One end of a toothed belt (GT2, 2 mm pitch, 6 mm wide) has to be held on a printer's moving slide and drawn tight over 5 mm of adjustment. The belt's middle runs 3.5 mm above the slide's flat face, and an M3 thread in that face lies 5.5 mm from the belt's pitch line, on its toothed side. The other belt end sits in a fixed clamp whose own screw is 20 mm further along and whose near end is 7.5 mm from that screw; it offers an M3 thread along the belt's line, 11 mm above the face. The belt pulls with up to 50 N, and 600 pieces are needed a year.

Seven teeth of the belt drop into a matching slot, so the grip doesn't depend on friction. At 50 N each tooth takes 7 N on a rib 0.9 mm wide and 6 mm high, about 1.3 MPa in shear.

The piece is printed solid in ABS with the slot up. Its layers then lie along the belt's pull, and the slot needs no support.

It is 15 mm long. With the two screws 20 mm apart, that leaves 5 mm between the clamps at mid-travel and 2.5 mm at the closest. The clamping hole is a slot with 5 mm of travel. A second hole runs lengthwise above the belt for a screw that draws this clamp toward the fixed one. Once the tension is right, the clamping screw is tightened. The two holes pass 2.1 mm apart, so the screws don't meet.

CAD program (FreeCAD, mm):

```python
"""Belt tensioner."""

import FreeCAD as App
import Part
from FreeCAD import Vector

M3_HOLE = 3.4
BELT_PITCH = 2
BELT_BACK = 0.38
BELT_LAND = 0.25
BELT_TIP = 0.95
GRIP_L = 15
GRIP_H = 15
GRIP_OUT = 4
GRIP_IN = 9
GRIP_SCREW = 5.5
GRIP_GAP = 3.5
TENSION, DRAW_SCREW_Z = 5, 11  # one of the two slides this far, and a screw draws it toward the other


def block(x0, x1, y0, y1, z0, z1):
    return Part.makeBox(x1 - x0, y1 - y0, z1 - z0, Vector(x0, y0, z0))


def slot(place, d, depth):
    """Holes drawn out by the tensioning travel."""
    x, r = TENSION / 2, d / 2
    profile = Part.Wire([
        Part.LineSegment(Vector(-x, -r, 0), Vector(x, -r, 0)).toShape(),
        Part.Arc(Vector(x, -r, 0), Vector(x + r, 0, 0), Vector(x, r, 0)).toShape(),
        Part.LineSegment(Vector(x, r, 0), Vector(-x, r, 0)).toShape(),
        Part.Arc(Vector(-x, r, 0), Vector(-x - r, 0, 0), Vector(-x, -r, 0)).toShape(),
    ])
    return Part.Face(profile).translated(place).extrude(Vector(0, 0, -depth))


def draw_hole(way):
    """The draw screw's hole in an end face of a belt clamp."""
    return Part.makeCylinder(M3_HOLE / 2, GRIP_L, Vector(way * GRIP_L / 2, 0, DRAW_SCREW_Z), Vector(-way, 0, 0))


def belt_clamp():
    """What both clamps of a belt share: seven teeth of its end lock in the slot."""
    clamp = block(-GRIP_L / 2, GRIP_L / 2, -GRIP_IN, GRIP_OUT, 0, GRIP_H)
    corners = [e for e in clamp.Edges if e.BoundBox.ZLength > GRIP_H / 2]
    clamp = clamp.makeFillet(1.5, corners)
    clamp = clamp.cut(block(-GRIP_L / 2, GRIP_L / 2, -BELT_LAND - 0.1, BELT_BACK + 0.1, 0, 2 * GRIP_GAP))
    teeth = GRIP_L // BELT_PITCH
    for i in range(teeth):
        x = (i - (teeth - 1) / 2) * BELT_PITCH
        clamp = clamp.cut(block(x - 0.55, x + 0.55, -BELT_TIP - 0.1, 0.1, 0, 2 * GRIP_GAP))
    return clamp.removeSplitter()


tensioner = belt_clamp()
tensioner = tensioner.cut(slot(Vector(0, -GRIP_SCREW, GRIP_H), M3_HOLE, GRIP_H))
tensioner = tensioner.cut(draw_hole(1))

result = tensioner.removeSplitter()
Part.show(result)
```
